The fixed half of a gripper's quick changer is needed, 300 a year, for dry rooms. Its front face (z = 0, depths behind it) takes a 71 mm gripper head with a 26 mm spigot 12 mm long, a 4 mm key pin at y = -24 and an 11 mm contact insert at y = 20.5, sunk 2.5 mm; across the spigot at 7.5 mm depth runs a 12 mm latch bolt that is pushed in 5.5 mm from the +x side against a spring seated at x = -32, and a 3 mm pin at (27, 6) keeps it from turning. Behind lies an adapter with a 24 mm recess 3 mm deep and four M6 threads on a 50 mm circle (at 45 degrees to x), at most 20 mm from the head, an M8 socket for the contacts enters from +y at 7.5 mm depth, and the head carries a 2.9 kg part 200 mm ahead of the face, for which double the standing load should be allowed.

The load is modest: 2.9 x 9.81 x 0.2 = 5.7 N m, or 11.4 N m when doubled. Four M6 screws on 50 mm, up to 20 mm behind the face, take 2 x 2.9 x 9.81 x 0.22 = 12.5 N m with 12.5 / 0.05 m = 250 N on one of them at worst, so thickness is a matter of room for the latch.

I make the base 15 mm thick. The 12 mm bolt then runs through the middle with 1.5 mm of metal above and below. The rear skin only closes the bore, but the front one holds the head: the bolt hooks a cross pin in the spigot and is pulled forward. Tipping over its rim, the head pulls with 11.4 / 0.0355 m = 321 N at worst, or 161 N at each side of the socket. A flat strip of skin 5 mm long, held at both edges of the 12 mm bore, then bears 161 x 12 / 8 = 242 N mm, or 242 / (5 x 1.5^2 / 6) = 129 MPa, under half of the 276 MPa at which 6061-T6 yields. The ledge between the contacts' pocket and the side socket's thread is thinner, 1 mm, but carries only the insert. The bore is blind and ends 3.5 mm short of the rim, so the spring has a seat.

The piece is turned from 6061-T6, 71 mm across like the head, with socket and rear pilot on one axis. The pilot stands 2.5 mm into the recess, and the socket is 12.5 mm deep, so the spigot never bottoms. Screw heads lie in 7 mm counterbores, which leaves 8 mm under them. A 9 mm hole behind the contacts meets the side socket's thread and lets the wires through.

The model, in CadQuery:

```python
"""Changer base. z points to the gripper head: the front face, z = 0 in the brief, lies at z = 31 here, and the adapter's face at z = 16."""

import cadquery as cq

SLIP = 0.04
PIN_PRESS = 0.02
LEAD_IN = 0.5
CLEARANCE = {2: 2.4, 2.5: 2.9, 3: 3.4, 4: 4.5, 5: 5.5, 6: 6.6, 8: 9, 10: 11}
TOOL_PCD = 50
ADAPTER_FRONT = 16
CHANGER_D = 71
CHANGER_SEAM = 31
CHANGER_PILOT_D = 24
LATCH_D = 12
LATCH_Z = 23.5
CHANGER_SPIGOT_D = 26
CHANGER_SPIGOT = 12
CHANGER_PORT_SEAT = 34
CHANGER_KEY_AT = (0, -24)
LATCH_FLOOR = -32
KEEPER_AT = (27, 6)
KEEPER_D = 3
CONTACTS_AT, CONTACTS_D, CONTACTS, CONTACTS_GAP, CONTACTS_WAY = (0, 20.5), 11, 2.2, 0.6, 9


def changer_base_profile():
    rim, pilot, socket, floor = CHANGER_D / 2, (CHANGER_PILOT_D - SLIP) / 2, CHANGER_SPIGOT_D / 2, CHANGER_SEAM - CHANGER_SPIGOT - 0.5
    return [(0, ADAPTER_FRONT - 2.5), (pilot - LEAD_IN, ADAPTER_FRONT - 2.5), (pilot, ADAPTER_FRONT - 2),
            (pilot, ADAPTER_FRONT), (rim - 1, ADAPTER_FRONT), (rim, ADAPTER_FRONT + 1), (rim, CHANGER_SEAM - 0.8), (rim - 0.8, CHANGER_SEAM),
            (socket + LEAD_IN, CHANGER_SEAM), (socket, CHANGER_SEAM - LEAD_IN), (socket, floor), (0, floor)]


piece = cq.Workplane("XZ").polyline(changer_base_profile()).close().revolve(360, (0, 0, 0), (0, 1, 0))

# screws, key, keeper and contacts, from the front face
piece = (
    piece.faces(">Z").workplane(origin=(0, 0, CHANGER_SEAM))
    .polarArray(TOOL_PCD / 2, 45, 360, 4).cboreHole(CLEARANCE[6], 11, 7)
    .pushPoints([CHANGER_KEY_AT]).hole(4 - PIN_PRESS, 7)
    .pushPoints([KEEPER_AT]).hole(KEEPER_D - PIN_PRESS)
    .pushPoints([CONTACTS_AT]).cboreHole(CONTACTS_WAY, CONTACTS_D, CONTACTS + CONTACTS_GAP / 2)
)

# latch bore, from the rim at +x
latch = cq.Workplane("YZ", origin=(LATCH_FLOOR, 0, LATCH_Z)).circle(LATCH_D / 2).extrude(CHANGER_D)

# port at +y: the seat, and the M8 socket that meets the wires' way
seat = cq.Workplane("XZ", origin=(0, CHANGER_PORT_SEAT, LATCH_Z)).circle(12 / 2).extrude(-5)
socket = cq.Workplane("XZ", origin=(0, CONTACTS_AT[1] + 2, LATCH_Z)).circle(8 / 2).extrude(-15)

result = piece.cut(latch).cut(seat).cut(socket)
```
